- Leads flakes from a granulator's screen chamber into the bin below, and keeps them from falling beside it. 200 a year.
- Datum: x from the machine's middle, y from the rotor axis, z from the floor.
- The chamber above has side plates from x ±152 to ±164 and a rear plate from y 212 to 218, all ending at z 380. Three M5 threads in each side plate are at x ±158, y −150, 10 and 170.
- At the front, a wall that swings down closes the chamber at y −185 and roofs the bin from there on.
- A bulkhead stands at y 228.
- The bin's rim is at z 376, its inner faces at x ±170, with 1.5 side play. The bin slides out forward. Its rear end is open above z 346 outside x ±136, and reaches z 373 between.
- Load: falling flakes and the machine's shaking.

Flakes must not reach the bin's rim, so the piece needs skirts that hang inside the bin. They reach down to z 350, 26 below the rim, and still pass 4 above the notches in the bin's rear end. Their outer faces at x ±166.5 leave 3.5 to the rim, or 2 with the bin pushed aside.

The roof between the skirts is cut out to the chamber's inner width, so no ledge collects flakes. What remains is a U: a strip along each side and one at the rear, ending 1 short of the bulkhead. The front is open, because the swinging wall covers the bin there.

Little load means thin sheet: 1.5 mm DC01, laser cut and folded twice. The 5.5 screw holes end less than 3 mm from the bends, where folding would pull them oval, so they are drilled afterwards.

The model, in OpenSCAD:

```openscad
// Deflector.

$fn = 96;

CLEAR_5 = 5.5;  // clearance hole of an M5 screw
BULKHEAD_Y = 228;
BIN_T = 1.5;
SKIRT_X = 166.5;
SKIRT_Z = 350;
ROOF_Z = 380;
DEFLECTOR_SCREW_Y = [-150, 10, 170];
HALF = 152;  // half the width of chamber, throat and mouth
SCREEN_SIDE_T = 12;
SCREEN_BACK_T = 6;
SCREEN_SIDE_Y = [-188, 218];
APRON_Y = -185;

eps = 0.01;

module rect(u0, u1, v0, v1, radius) {
    offset(r = radius) offset(delta = -radius)
        translate([u0, v0]) square([u1 - u0, v1 - v0]);
}

// A rectangle about the y axis with its two top corners rounded.
module arch(half, bottom, top, radius) {
    hull() {
        translate([-half, bottom]) square([2 * half, 1]);
        for (s = [-1, 1])
            translate([s * (half - radius), top - radius]) circle(r = radius);
    }
}

// The section of the bent sheet, in (x, z).
module folded() {
    difference() {
        arch(SKIRT_X, SKIRT_Z, ROOF_Z, 2 * BIN_T);
        arch(SKIRT_X - BIN_T, SKIRT_Z - eps, ROOF_Z - BIN_T, BIN_T);
    }
}

difference() {
    translate([0, BULKHEAD_Y - 1, 0]) rotate([90, 0, 0])
        linear_extrude(BULKHEAD_Y - 1 - (APRON_Y + 5)) folded();

    // mouth, open towards the apron
    translate([0, 0, SKIRT_Z]) linear_extrude(ROOF_Z - SKIRT_Z + eps)
        rect(-HALF, HALF, APRON_Y, SCREEN_SIDE_Y[1] - SCREEN_BACK_T, 2);

    // screw holes
    for (s = [-1, 1], y = DEFLECTOR_SCREW_Y)
        translate([s * (HALF + SCREEN_SIDE_T / 2), y, SKIRT_Z])
            cylinder(d = CLEAR_5, h = ROOF_Z - SKIRT_Z + eps);
}
```
